Background: an H0 van of 55 g rolls on two wheelsets, often in trains of twenty behind one small engine, so drag matters.

Requirements:
- Two wheels press on, with 2.0 mm bores, 3.3 mm long, and their backs 14.0 mm apart. Each wheel must turn with the axle and hold its place.
- The axle turns in plain 1.3 mm holes in two 0.5 mm steel plates, whose inner faces are 24.6 mm apart. The plates are sprung apart to let it in.
- End float between 0.2 and 0.6 mm, and 0.1 to 0.2 mm of play in the holes.
- The ends must never leave the holes in running.
- It carries about 0.27 N.
- An uncoupling ramp passes 1.35 mm below the axle's centreline.
- Dry indoor air; the ends stay visible.
- Yearly need: 200,000.

Drag grows with the diameter that rubs, so the ends are reduced to 1.1 mm journals. They have 0.2 mm of play in the holes. The body stays 2 mm to suit the wheels and clears the ramp by 0.35 mm.

C10C wire is cut to length, and the journals are turned on an automatic lathe. The journal keeps only (1.1/2)² = 30% of the wire's area. Extruding it would take off 70% at one blow, where an open die manages about 30% before the wire upsets behind it. Nickel plating keeps the visible ends bright.

The shoulders stand 24.1 mm apart, which gives 0.5 mm of end float. At 27 mm overall, the far journal still passes 0.45 mm beyond its plate when the axle has moved fully to one side. The tips are rounded to find the holes.

A knurled band, 2.1 mm across and 2.7 mm long, bites into each wheel's bore. It tapers over 0.3 mm at both ends, so the wheel starts straight.

CAD program (FreeCAD, mm):

```python
"""Axle. The shoulders limit end float between the plates."""

import FreeCAD as App
import Part
from FreeCAD import Vector

BACK_TO_BACK = 14
WHEEL_W = 3.3
AXLE_D, JOURNAL_D, AXLE_L, SHOULDER_L, AXLE_EDGE = 2, 1.1, 27, 24.1, 0.15
KNURL_D = 2.1
KNURL_L = 2.7
KNURL_LEAD = 0.3
knurled = True


def rims(shape):
    return [e for e in shape.Edges if isinstance(e.Curve, Part.Circle)]


axle = Part.makeCylinder(AXLE_D / 2, SHOULDER_L, Vector(0, 0, -SHOULDER_L / 2))
axle = axle.makeChamfer(AXLE_EDGE, rims(axle))
journal = Part.makeCylinder(JOURNAL_D / 2, AXLE_L, Vector(0, 0, -AXLE_L / 2))
journal = journal.makeFillet(0.25, rims(journal))
axle = axle.fuse(journal)

if knurled:  # the teeth are drawn as a band that runs out at both ends
    half = KNURL_L / 2
    for side in (-1, 1):
        z = side * (BACK_TO_BACK + WHEEL_W) / 2
        axle = axle.multiFuse([
            Part.makeCone(AXLE_D / 2, KNURL_D / 2, KNURL_LEAD, Vector(0, 0, z - half)),
            Part.makeCylinder(KNURL_D / 2, KNURL_L - 2 * KNURL_LEAD, Vector(0, 0, z - half + KNURL_LEAD)),
            Part.makeCone(KNURL_D / 2, AXLE_D / 2, KNURL_LEAD, Vector(0, 0, z + half - KNURL_LEAD)),
        ])

result = axle.removeSplitter()
Part.show(result)
```
